- Swings a friction ring on and off a turning disc.
- Datum: pivot axis at the underside; x toward the ring's spindle, y toward its spring, z up, mm.
- Pivot: 12 mm shoulder screw, 30 long.
- Spindle: upright at x = 80, in two flanged bushes (12 × 18 × 12, flange 3), between a pulley at z = −3.1 and a collar at z = 29.1.
- Ring: 40 diameter, 0.3 squeeze against the disc; at least 0.5 clear when off.
- Spring: 10 outside, along y at x = 80, z = 13, 34 N when 48 long, from a wall at y = 61.3.
- Cam: 10 mm shaft parallel to x, axis at y = −11.7, z = 21, from x = 102 to 123, with a flat 3 from its centre.
- Annual quantity: 300.

Two upright bores on one arm, with a lug and a nose, make a simple iron casting. Everything rises from a flat underside, with 1.5° draft, so the pattern has one flat parting.

The eye is 28 mm across and 29.8 high, 0.2 less than the shoulder screw, so it swings without rocking. The housing is 32 mm across and 26 high; with both flanges it leaves the spindle 0.1 mm at each end. Its 18 mm bore is reamed straight through, so the bushes line up.

The nose runs on to x = 121 beside the cam. Its milled face stands 0.5 mm clear of the cam's flat, so when the clutch is on the cam does not hold the ring off the disc. Turned to its round, the cam pushes the face 1.5 mm at x = 102. That moves the ring 1.5 × 80/102 = 1.2 mm, and after the squeeze it clears by almost 0.9. A shallow 11 mm seat in the lug keeps the spring in place.

The model, in OpenSCAD:

```openscad
// Clutch bracket.

$fn = 96;

PLAY = 0.1;
DRAFT = 1.5;
AXIS = 94;
CLUTCH_KNOB = [230, 47];
BRACKET_Z = 26;
EYE_H = 30;
FLAT_Z = 13;
COLLAR_H = 6.5;
DISC_X = 222;
TRACK_R = 32;
TYRE_D = 40;
TYRE_W = 7;
SQUEEZE = 0.3;
COUNTER_X = DISC_X + TYRE_D / 2 - SQUEEZE;
COUNTER_Y = 0;
CLUTCH_POST_Y = 80;
CAM_FLAT = 3;
CAM_GAP = 0.5;
CAM_Y = [-43, -22];  // switched on, the cam stands clear, so that spring and belt press the tyre on the disc
CLUTCH_SPRING_Z = 39;
TYRE_Z = AXIS - TRACK_R - TYRE_W / 2;  // underside of the wheel

EYE_TOP = EYE_H - 2 * PLAY;
CLUTCH_REACH = CLUTCH_POST_Y - COUNTER_Y;
CLUTCH_NOSE = [CLUTCH_POST_Y - CAM_Y[0] - 2, COUNTER_X - CLUTCH_KNOB[0] - CAM_FLAT - CAM_GAP];  // its tip, and its working face
HOUSING_H = TYRE_Z - COLLAR_H - BRACKET_Z;

// A round boss that narrows upwards by the draft angle.
module boss(radius, height, draft = DRAFT) {
    cylinder(h = height, r1 = radius, r2 = radius - height * tan(draft));
}

// A block with rounded corners that narrows upwards by the draft angle.
module block(xs, ys, radius, height, draft = DRAFT) {
    hull()
        for (x = [xs[0] + radius, xs[1] - radius], y = [ys[0] + radius, ys[1] - radius])
            translate([x, y, 0])
                boss(radius, height, draft);
}

// The clutch bracket: an eye and a spindle housing on one arm.
module bracket_casting(reach) {
    boss(28 / 2, EYE_TOP);
    translate([reach, 0, 0])
        boss(32 / 2, HOUSING_H);
    block([0, reach], [-7, 7], 3, 24);
    block([reach, CLUTCH_NOSE[0]], [-CLUTCH_NOSE[1] - 3, 6], 3, 25);
    block([reach - 11, reach + 11], [0, 17], 3, 24);
}

// What is milled off for the clutch cam.
module bracket_flat(reach) {
    x = reach + 38;
    y = -CLUTCH_NOSE[1] - 6;
    translate([0, 0, FLAT_Z])
        block([x - 20, x + 20], [y - 6, y + 6], 4.5, EYE_H, draft = 0);
}

module eye_bore() {
    translate([0, 0, -1])
        cylinder(h = EYE_H + 3, d = 12);
}

module spindle_bore(reach) {
    translate([reach, 0, -1])
        cylinder(h = HOUSING_H + 3, d = 18);
}

module spring_seat(reach) {
    translate([reach, 17, CLUTCH_SPRING_Z - BRACKET_Z])
        rotate([90, 0, 0])
            cylinder(h = 4, d = 11);
}

difference() {
    bracket_casting(CLUTCH_REACH);
    bracket_flat(CLUTCH_REACH);
    eye_bore();
    spindle_bore(CLUTCH_REACH);
    spring_seat(CLUTCH_REACH);
}
```
